A small outrunner motor turns its propeller at up to 50,000 rpm on this part, which centres the bell and carries 1.9 N of thrust toward the motor's mounting face. From that face, two ball bearings of 1.5 mm bore, with inner rings 2.62 mm across, sit at 0.1 to 2.1 mm and 6.0 to 8.0 mm; the bell's cap has a 2 mm H7 bore from 8.8 to 10.8 mm, and the propeller's 1.5 mm bore goes on to 14.8 mm, screwed to the cap. Behind the face there is 2.2 mm of free depth for a 0.3 mm washer and a DIN 6799 size 1.2 clip, which stop the bell from falling out. We make 20,000 motors a year.

The bearings need a hard, round journal, so I use 420 stainless: turned, hardened, then ground. The journals are 1.495 mm, a slip fit, so the bell can be taken out.

A 2.02 mm h6 collar presses into the cap's bore with 4 to 20 µm of interference. Next to it a flange, 2.5 mm across and 0.8 mm thick, stops the pressing and passes the thrust to the bearing. It is smaller than the 2.62 mm inner ring, so it can't rub on the outer one.

At the other end a groove 0.5 mm wide and 1.2 mm in diameter takes the clip. It lies outside both bearings, where the shaft isn't bent. The shaft stands 1.6 mm behind the mounting face and ends 0.4 mm inside the propeller's hub, 16 mm in all. The propeller's torque goes through its screws, so this end only centres it.

The model, in FreeCAD:

```python
"""Motor shaft. z = 0 is the motor's mounting face, and +Z points toward the propeller."""

import FreeCAD as App
import Part
from FreeCAD import Vector

TUBE_END = 8
BEARING_B = 2
SHAFT_D = 1.5
BEARING_AT = (0.1, TUBE_END - BEARING_B)
JOURNAL_D = SHAFT_D - 0.005
CAP_SEAT = 10.8
CAP_FLOOR = 8.8
COLLAR_D = 2.02
SHAFT_FLANGE = 2.5
SHAFT_FROM, SHAFT_L, GROOVE_D, GROOVE_W = -1.6, 16, 1.2, 0.5  # the groove is the narrowest blade's width
CLIP_T = 0.3
WASHER_T = 0.3
END_FLOAT = 0.05
GROOVE_AT = BEARING_AT[0] - WASHER_T - CLIP_T - END_FLOAT


def turned(points):
    """The solid of a profile of (radius, z) about Z."""
    profile = Part.makePolygon([Vector(x, 0, z) for x, z in points + points[:1]])
    return Part.Face(profile).revolve(Vector(0, 0, 0), Vector(0, 0, 1), 360)


r, collar, end = JOURNAL_D / 2, COLLAR_D / 2, SHAFT_FROM + SHAFT_L
shaft = turned([(0, SHAFT_FROM), (r - 0.15, SHAFT_FROM), (r, SHAFT_FROM + 0.15), (r, GROOVE_AT), (GROOVE_D / 2, GROOVE_AT), (GROOVE_D / 2, GROOVE_AT + GROOVE_W),
                (r, GROOVE_AT + GROOVE_W), (r, TUBE_END), (SHAFT_FLANGE / 2, TUBE_END), (SHAFT_FLANGE / 2, CAP_FLOOR), (collar, CAP_FLOOR),
                (collar, CAP_SEAT - 0.2), (collar - 0.1, CAP_SEAT - 0.1), (r, CAP_SEAT - 0.1), (r, end - 0.2), (r - 0.2, end), (0, end)])

result = shaft
Part.show(result)
```
